For drilling and straight cuts, the round platter of a rotary table is held still by two hand clamps. In each, a screw presses down on a block that pulls the platter's rim onto its support.

Radii are from the platter's axis, heights from its underside.
- Platter: rim at 75 mm, with a groove from 9 to 15 mm high whose floor is at radius 70 mm. The groove's lower side takes the pull.
- Housing: a flat pad at height 0, just outside the rim, reaching to radius 90.2 mm and 25.4 mm wide inside its chamfered edges.
- Screw: M8, upright at radius 82 mm, pressing with 5.5 kN through a shim ring 11 mm across.
- Pull needed on the platter: about 2.1 kN.
- With the screw slack, the platter turns freely past the block.
- Chips and cutting fluid.
- Two per table, 2,000 a year.

The block is a short lever: toe in the groove, heel on the pad, screw in between. How the 5.5 kN divides depends on where the heel stands, so I put it as far out as the pad allows, at radius 87 to 90 mm. The toe then gets 5.5 x 6.5 / 15.6 = 2.3 kN, a little more than is needed.

Between heel and rim the underside is cut back by 0.5 mm. Without that, the block could rest on the pad close to the rim and leave the toe unloaded.

The toe is 4 mm thick in a 6 mm groove and stops 1 mm short of its floor, so it isn't pinched when slack. Its root is the weakest section: 2,300 N x 2.65 mm / 67 mm3 = 91 MPa over the 25 mm width. C45 has ample margin for that.

The steps are all open and follow arcs round the platter's axis, so the block is milled from bar. The screw passes through an 8.4 mm hole. Satin chrome keeps rust off.

The model, in CadQuery:

```python
"""Clamp block. Cut about the platter's axis; its heel stands on z = 0."""

import cadquery as cq

CLAMP_R = 82
BLOCK_W, BLOCK_TOE, BLOCK_WAIST, BLOCK_HEEL, BLOCK_R, BLOCK_H, BLOCK_RELIEF = 25, 71, 75.5, 87, 90, 13, 0.5
CLAMP_HOLE_D = 8.4
EDGE = 0.8
RIM_GROOVE_Z = 9


def turned(points):
    """Revolves an outline of (radius, z) about Z."""
    return cq.Workplane("XZ").polyline(points).close().revolve(360, (0, 0), (0, 1))


block = turned([(BLOCK_TOE, RIM_GROOVE_Z), (BLOCK_WAIST, RIM_GROOVE_Z), (BLOCK_WAIST, BLOCK_RELIEF), (BLOCK_HEEL, BLOCK_RELIEF), (BLOCK_HEEL, 0),
                (BLOCK_R, 0), (BLOCK_R, BLOCK_H - EDGE), (BLOCK_R - EDGE, BLOCK_H), (BLOCK_TOE, BLOCK_H)])
block = block.intersect(cq.Workplane("XY").box(BLOCK_R + 1, BLOCK_W, BLOCK_H, centered=(False, True, False)))
block = block.faces(">Z").workplane(origin=(CLAMP_R, 0, BLOCK_H)).hole(CLAMP_HOLE_D)

result = block
```
